Needed: the rod that an air piston drives into trapped oil to raise its pressure. Measure down from the shoulder that carries the piston, at the top of the stroke.
- Piston: 12 mm thick on the shoulder, 14 mm bore, held by a washer and an M12 lock nut; air must not pass the joint. The cover leaves 32 mm above the shoulder.
- Guide: bore and seals for a 20 mm shaft.
- High-pressure seal: groove from 181.3 to 184.5 mm down. At rest oil must flow past the end above it; the seal must shut within 10 mm of travel.
- Travel 145 mm, into a 22 mm well whose floor lies 325 mm down.
- Load 6.3 kN, oil to 20 MPa, two million strokes, entering the seal each time. 4,000 a year.

The end enters a seal two million times, so its shape and surface matter most. The tip stands 179.5 mm below the shoulder, 1.8 mm clear of the seal's groove. A nose 4 mm long tapers at 15 degrees a side to 17.8 mm and blends into the shaft with R8, so no edge meets the lip. The full diameter reaches the seal after 8.5 mm. At full travel the tip stays at least 0.5 mm off the well's floor.

Tempered 42CrMo4 is turned on ground bar, finished centreless, hard chromed and polished over the nose. Strength is no issue: 6,283 N on 313 mm² is 20 MPa.

The 14 mm stud carries an O-ring in an 11.6 mm groove, which seals the joint with the piston. It ends in M12, with a 6 mm hexagon socket that holds the plunger while the nut is tightened, so no tool touches the chrome.

CAD program (FreeCAD, mm):

```python
"""Plunger, nose down; z points up from a plane 6 mm below the shoulder."""

import FreeCAD as App
import Part
from FreeCAD import Vector
from math import cos, pi, radians, sin, tan

PLUNGER_D = 20
PLAY = 0.05
HUB_H = 18
STUD_D = 14
STUD_L = 36.5
STUD_THREAD = 12
RECESS_H = 6
STUD_GROOVE, STUD_KEY, STUD_PILOT = (11.6, 9, 2), 6, (6.2, 7.5)  # a hexagon key holds the plunger against its nut
PLUNGER_L, NOSE_L, NOSE_ANGLE, NOSE_R = 172.5, 4, 15, 8  # the nose enters the high-pressure seal at each stroke


def turned(*points):
    """A solid of revolution about z through (diameter, z) points; a third value rounds that corner."""
    corners = [Vector(p[0] / 2, 0, p[1]) for p in points]
    bends = []
    for i, corner in enumerate(corners):
        if len(points[i]) == 3:
            radius = points[i][2]
            back = (corners[i - 1] - corner).normalize()
            ahead = (corners[(i + 1) % len(corners)] - corner).normalize()
            half = back.getAngle(ahead) / 2
            middle = corner + (back + ahead).normalize() * (radius / sin(half) - radius)
            reach = radius / tan(half)
            bends.append((corner + back * reach, middle, corner + ahead * reach))
        else:
            bends.append((corner,))
    edges = []
    for i, bend in enumerate(bends):
        edges.append(Part.LineSegment(bends[i - 1][-1], bend[0]).toShape())
        if len(bend) == 3:
            edges.append(Part.Arc(*bend).toShape())
    return Part.Face(Part.Wire(edges)).revolve(Vector(0, 0, 0), Vector(0, 0, 1), 360)


def ring(d1, z, width, d2):
    return turned((d1, z), (d2, z), (d2, z + width), (d1, z + width))


def drilled(top, d, depth, above=1):
    """The room of a hole from above its mouth down along z, with the drill's point."""
    return turned((0, top + above), (d, top + above), (d, top - depth), (0, top - depth - 0.3 * d))


NOSE_D = PLUNGER_D - PLAY - 2 * NOSE_L * tan(radians(NOSE_ANGLE))
PLUNGER = [(NOSE_D / 2, -PLUNGER_L - 1), (NOSE_D, -PLUNGER_L, 1), (PLUNGER_D - PLAY, NOSE_L - PLUNGER_L, NOSE_R), (PLUNGER_D - PLAY, RECESS_H), (STUD_D - PLAY, RECESS_H), (STUD_D - PLAY, HUB_H - 3),
           (STUD_THREAD, HUB_H - 1), (STUD_THREAD, STUD_L - 1.2), (STUD_THREAD - 2.4, STUD_L)]

plunger = turned((0, PLUNGER[0][1]), *PLUNGER, (0, STUD_L))
plunger = plunger.cut(ring(*STUD_GROOVE, PLUNGER_D))
plunger = plunger.cut(drilled(STUD_L, *STUD_PILOT))

key_r = (STUD_KEY / 2 + PLAY) / cos(pi / 6)
hexagon = [Vector(key_r * cos(i * pi / 3), key_r * sin(i * pi / 3), STUD_L) for i in range(6)]
key = Part.Face(Part.makePolygon(hexagon + hexagon[:1])).extrude(Vector(0, 0, -STUD_KEY))
plunger = plunger.cut(key)

result = plunger
Part.show(result)
```
